- Closes the rear of a duct crawler's hull and carries its connectors and tether eye.
- Datum: middle of the hull's lower edge; x right, z up.
- Side plates: 7.94 thick, outer faces at x ±57, z 0 to 72. Their ends have M3 threads at x ±53, z 5 and 67, and 3 mm dowels standing out 3 at z 28.
- Deck and floor seal on the upper and lower edges through thin gaskets. Their M3 screws are at x ±26, 3.2 behind the side plates' ends.
- One 15-way D-sub, level, at x 0, z 60: body 27.5 × 10.7, screws 33.3 apart.
- Two small D-subs, upright, at x ±43, z 36: body 19.2 × 10.7, screws 25 apart.
- M6 eye bolt at x 0, z 17, pulled rearward with 150 N.
- Dust and splashes, IP54.
- 40 a year.

The edges decide the thickness. Deck and floor screws need M3 threads in them, and 6.35 mm plate leaves 1.7 mm on each side of the thread. The same edges seal, so I mill the plate from 6061 flat bar, sealing edges and dowel holes in one set-up. That keeps its edges flush with the side plates'.

The plate is 114 × 72. Each connector opening has 0.3 mm of room all round. The upright ones end 0.4 mm short of the side plates.

The eye screws into the plate with six turns of M6. For the 150 N pull I count only the 22 mm strip below the small connectors' screws, spanning 106 mm: 150 × 106 / 4 = 4 N m. Less the eye's hole, the strip sees about 37 MPa, far below the 276 MPa yield.

The dowel holes are blind, 4 mm deep, so they open no path through the plate.

The part in OpenSCAD (millimetres):

```openscad
// Rear plate. x right, y forward from its outer face, z up from the ground: the hull's lower edge, the brief's z 0, lies at z 28 here.

$fn = 96;

PLATE = 7.94;
END_PLATE = 6.35;
PITCH_M3 = 0.5;  // ISO metric coarse
CORE_M3 = 2.5;
CLEAR_M3 = 3.4;
LEAD = 0.4;  // lead-in chamfers
SLIP = 0.03;  // holes that slide over dowels are reamed so much over
BODY_X = 57;
WALL_Z0 = 28;
WALL_Z1 = 100;
WALL_X = BODY_X - PLATE / 2;
RIM_SCREW_END_X = 26;
REAR_SCREW_ZS = [33, 95];
END_DOWEL_D = 3;
END_DOWEL_HOLE = 4;
END_DOWEL_Z = 56;
EYE_Z = 45;
DSUB_E = [25.0, 19.2];  // screw spacing, body length
DSUB_A = [33.3, 27.5];
DSUB_BODY_W = 10.7;
PORT_X = 43;
PORT_Z = 64;
TETHER_Z = 88;
SIDES = [-1, 1];
PORTS = [  // shell, x, z, angle of the long side
    [DSUB_A, 0, TETHER_Z, 0],
    [DSUB_E, -PORT_X, PORT_Z, 90],
    [DSUB_E, PORT_X, PORT_Z, 90]
];
EPS = 0.01;


module rounded_rectangle(w, h, r) {
    offset(r = r) square([w - 2 * r, h - 2 * r], center = true);
}

// A hole down from z 0
module hole(d, depth) {
    translate([0, 0, -depth]) cylinder(d = d, h = depth + EPS);
}

// A blind M3 thread, with three pitches of drilled hole under it.
module tapped_m3(depth) {
    hole(3, depth);
    hole(CORE_M3, depth + 3 * PITCH_M3);
}

// A reamed or bored hole with a lead-in.
module seat(d, depth) {
    hole(d, depth);
    translate([0, 0, -LEAD])
        cylinder(r1 = d / 2, r2 = d / 2 + LEAD + EPS, h = LEAD + EPS);
}

// A hole through the plate from its outer face
module through(d, x, z) {
    translate([x, 0, z]) rotate([90, 0, 0]) hole(d, END_PLATE + EPS);
}

// The outline, with u = x and v = z
module profile() {
    difference() {
        translate([0, (WALL_Z0 + WALL_Z1) / 2])
            rounded_rectangle(2 * BODY_X, WALL_Z1 - WALL_Z0, 1);
        for (port = PORTS)
            translate([port[1], port[2]]) rotate(port[3])
                rounded_rectangle(port[0][1] + 0.6, DSUB_BODY_W + 0.6, 2.6);
    }
}

difference() {
    translate([0, END_PLATE, 0]) rotate([90, 0, 0])
        linear_extrude(height = END_PLATE) profile();

    for (port = PORTS, s = SIDES) {
        reach = s * port[0][0] / 2;
        through(3, port[1] + reach * cos(port[3]), port[2] + reach * sin(port[3]));
    }

    for (s = SIDES, z = REAR_SCREW_ZS)
        through(CLEAR_M3, s * WALL_X, z);

    through(6, 0, EYE_Z);

    for (s = SIDES)
        translate([s * WALL_X, END_PLATE, END_DOWEL_Z]) rotate([-90, 0, 0])
            seat(END_DOWEL_D + SLIP, END_DOWEL_HOLE);

    for (s = SIDES) {
        translate([s * RIM_SCREW_END_X, END_PLATE / 2, WALL_Z1])
            tapped_m3(7.5);
        translate([s * RIM_SCREW_END_X, END_PLATE / 2, WALL_Z0]) rotate([180, 0, 0])
            tapped_m3(7.5);
    }
}
```
